- Purpose: tells three inductive sensors where the lift of a dip coater stands.
- Datum: screw axis and the level 56 mm above the carriage's lower end, with the carriage at the top of its 500 mm travel. Heights are from there.
- Carriage: flat left side, 16.5 mm from the axis, with two M3 threads 8 mm behind the axis at heights −10 and +12 mm.
- Sensors: 5 mm across, range 1.5 mm on steel, 21.5 mm left of the axis. Their faces look forward from 25.8 mm behind it. Heights: upper limit +19.5, home +6.5, lower limit −505.5 mm.
- Each limit must switch 2.5 mm beyond its end of travel; home must be covered at the top.
- Room: the housing's wall is 26 mm left of the axis.
- No load; moves at up to 50 mm/s in light grease.
- 24 a year.

The sensors fix the target's edges. To switch 2.5 mm past each end, its top must stand at +17 mm and its bottom at −3 mm, so the vane is 20 mm long. At the top of travel it covers home at +6.5 mm.

Steel gives the full 1.5 mm range. Aluminium would cut that to roughly 0.6 mm, less than the 0.8 mm gap. The flag is 1.2 mm DC01 sheet, laser-cut, bent once and zinc-plated.

The web lies on the carriage's side with two 3.4 mm holes. The bent leg reaches 8 mm out, to 24.5 mm from the axis. That covers the whole sensor face and leaves 1.5 mm to the housing's wall.

Below the vane the web is cut back by 5 mm, so only the vane's clean lower edge passes close to the lower sensor.

The part in FreeCAD (millimetres):

```python
"""Sensor flag. x = 0 is the carriage's left side, 16.5 left of the screw axis, with + to the right; y = 0 is the axis, with + to the rear; z = 0 lies 1 above the brief's datum height, with + up."""

import math
import FreeCAD as App
import Part
from FreeCAD import Vector

FLAG_L = 32
FLAG_T = 1.21
FLAG_R = 1.3
FLAG_FACE = 25
FLAG_REACH = 8
FLAG_SCREW_Y = 8
FLAG_SCREW_Z = 11
FLAG_END, FLAG_WEB, VANE_L = 2, 20, 20  # the vane is the flag's bent leg, at its upper end
CLEAR = {2.5: 2.9, 3: 3.4, 4: 4.5, 5: 5.5, 6: 6.6, 8: 9}
RIGHT = Vector(1, 0, 0)
BOTH = (-1, 1)

under = FLAG_FACE - FLAG_T
bottom = -FLAG_L / 2
bend_r = FLAG_R + FLAG_T
bend_x, bend_y = -bend_r, FLAG_FACE - bend_r


def at(x, y):
    return Vector(x, y, bottom)


def on_bend(r):
    """The middle of the bend's arc of radius r."""
    return at(bend_x + r * math.sqrt(0.5), bend_y + r * math.sqrt(0.5))


section = Part.Wire([
    Part.LineSegment(at(0, FLAG_END), at(0, bend_y)).toShape(),
    Part.Arc(at(0, bend_y), on_bend(bend_r), at(bend_x, FLAG_FACE)).toShape(),
    Part.LineSegment(at(bend_x, FLAG_FACE), at(-FLAG_REACH, FLAG_FACE)).toShape(),
    Part.LineSegment(at(-FLAG_REACH, FLAG_FACE), at(-FLAG_REACH, under)).toShape(),
    Part.LineSegment(at(-FLAG_REACH, under), at(bend_x, under)).toShape(),
    Part.Arc(at(bend_x, under), on_bend(FLAG_R), at(-FLAG_T, bend_y)).toShape(),
    Part.LineSegment(at(-FLAG_T, bend_y), at(-FLAG_T, FLAG_END)).toShape(),
    Part.LineSegment(at(-FLAG_T, FLAG_END), at(0, FLAG_END)).toShape(),
])
flag = Part.Face(section).extrude(Vector(0, 0, FLAG_L))

# the web is lower than the vane, below the vane's end
vane_end = FLAG_L / 2 - VANE_L
flag = flag.cut(Part.makeBox(FLAG_REACH + 2, FLAG_FACE - FLAG_WEB + 1, FLAG_L, Vector(-FLAG_REACH - 1, FLAG_WEB, vane_end - FLAG_L)))

for s in BOTH:
    flag = flag.cut(Part.makeCylinder(CLEAR[3] / 2, FLAG_T + 2, Vector(-FLAG_T - 1, FLAG_SCREW_Y, s * FLAG_SCREW_Z), RIGHT))

result = flag
Part.show(result)
```
